Design the rod that joins a servo's crank to the slider of a small robot gripper. Quantity: 200 a year.

Its two pivots are 22 mm apart. At the slider it turns on a brass journal 4.95 across; at the crank on one of 3.95. Both journals are 3.4 long between their shoulders, and the rod must never be pinched there. It pushes and pulls up to 33 N when the servo stalls.

Watch one obstacle. The head of the horn's centre screw, 4 mm across, dips into the rod's level. With the gripper shut, its centre is 5.4 mm from the line between the pivots, 5.9 mm along from the crank pivot. The robot is sold as one whose works can be seen through. It runs dry, indoors.

A flat link in 3 mm clear acrylic fits the 3.4 space with play to spare, even with sheet 0.3 over size. It is laser-cut, and both holes are then reamed, to 5.00 and 4.00, for 0.05 of running play.

The screw head decides the outline. A straight bar 9 wide, as wide as the larger eye, would overlap it by about 1 mm. I narrow the waist to 5, which leaves 5.4 − 2.5 − 2 = 0.9 mm.

The eyes are 9 and 8 across, so each hole has 2 mm of wall. At 33 N the two walls of an eye see 33 / (4 × 3) = 2.8 MPa, and the waist 2.2 MPa; acrylic carries both easily. Radii of 3 blend the waist into the eyes, because acrylic cracks from sharp inner corners. They end 4.3 from the crank's centre, before the screw head's closest point.

CAD program (build123d, mm):

```python
"""Coupler."""

import math
from build123d import *

ACRYLIC = 3  # extruded sheet, ISO 7823-2, which strays by 0.3 at most; annealed after cutting
LINK_W = 9
COUPLER_L, COUPLER_W, COUPLER_EYE = 22, 5, 8  # its waist passes the horn's screw
BORE = 5
CRANK_BORE = 4
PLATE_R = 3

with BuildPart() as coupler:
    with BuildSketch() as plan:
        Circle(LINK_W / 2)
        with Locations((0, COUPLER_L)):
            Circle(COUPLER_EYE / 2)
        Rectangle(COUPLER_W, COUPLER_L, align=(Align.CENTER, Align.MIN))
        fillet([v for v in plan.vertices() if math.isclose(abs(v.X), COUPLER_W / 2)], PLATE_R)
    extrude(amount=ACRYLIC)
    Hole(BORE / 2)
    with Locations((0, COUPLER_L)):
        Hole(CRANK_BORE / 2)

result = coupler.part
```
